We need the lamination that forms the twelve teeth of a servo motor's stator. The core is 50 mm long. Coils are wound on bobbins beforehand and pushed on to the teeth from outside; then a separate yoke ring is shrunk over the teeth.

From the motor's axis: the rotor is 66.8 mm across its bandage and needs 0.6 mm of air. Each bobbin has a hole 10.2 wide and, with its liner, starts at radius 35. The yoke has twelve flat seats at radius 51, each 10.2 wide, 30° apart.

The field alternates at 200 Hz. Peak torque is 18 N m, which puts about 44 N sideways on each tooth. The winding reaches 145 °C. For 5,000 motors a year we count on 500,000 sheets.

All twelve teeth must keep their places while the bobbins go on, so I leave them joined in one star. Thin bridges link them at the bore. They are 0.6 mm thick: strong enough to handle the stack, yet thin enough to saturate, so that little flux passes from tooth to tooth without crossing the gap.

The bore is 68, which gives the 0.6 mm of air. Each tooth is 10 wide with parallel sides out to its end, because the bobbin must slide over it. At radius 35 it widens into a foot that stops the bobbin.

The ends reach radius 51.02, so the yoke grips them by 0.02 on each side. Their corners are chamfered by 0.3 to lead into the bobbins' holes and to clear the small radii in the corners of the seats. They don't guide the yoke, which goes on along the axis.

M400-50A at 0.5 mm keeps the loss acceptable at 200 Hz, and half a million sheets a year easily pay for a stamping die.

The part in CadQuery (millimetres):

```python
"""Star sheet."""

import math
import cadquery as cq

SHEET = 0.5
STATOR_BORE = 68
BRIDGE_T, BRIDGE_ANGLE, BRIDGE_FOOT = 0.6, 1.5, 7.6  # the bridges between the teeth are thin, so that they saturate
TEETH = 12
TOOTH_W = 10
TOOTH_ROOT = 35
TOOTH_END = 51
TOOTH_ANGLES = [90 + 360 / TEETH * k for k in range(TEETH)]
TOOTH_TIGHT = 0.02
TOOTH_EDGE = 0.3


def polar(r, angle):
    return r * math.cos(math.radians(angle)), r * math.sin(math.radians(angle))


def star_outline():
    """Corners of the star: the teeth and the thin bridges between them."""
    bridge = [polar(STATOR_BORE / 2 + BRIDGE_T, 180 / TEETH + side * BRIDGE_ANGLE) for side in (-1, 1)]
    end = TOOTH_END + TOOTH_TIGHT
    flank = [(end, TOOTH_W / 2 - TOOTH_EDGE), (end - TOOTH_EDGE, TOOTH_W / 2), (TOOTH_ROOT, TOOTH_W / 2), (TOOTH_ROOT, BRIDGE_FOOT)]
    tooth = [(x, -y) for x, y in flank[::-1]] + flank + bridge
    turns = [polar(1, a) for a in TOOTH_ANGLES]
    return [(x * c - y * s, x * s + y * c) for c, s in turns for x, y in tooth]


result = (
    cq.Workplane("XY")
    .polyline(star_outline())
    .close()
    .moveTo(0, 0)
    .circle(STATOR_BORE / 2)
    .extrude(SHEET)
)
```
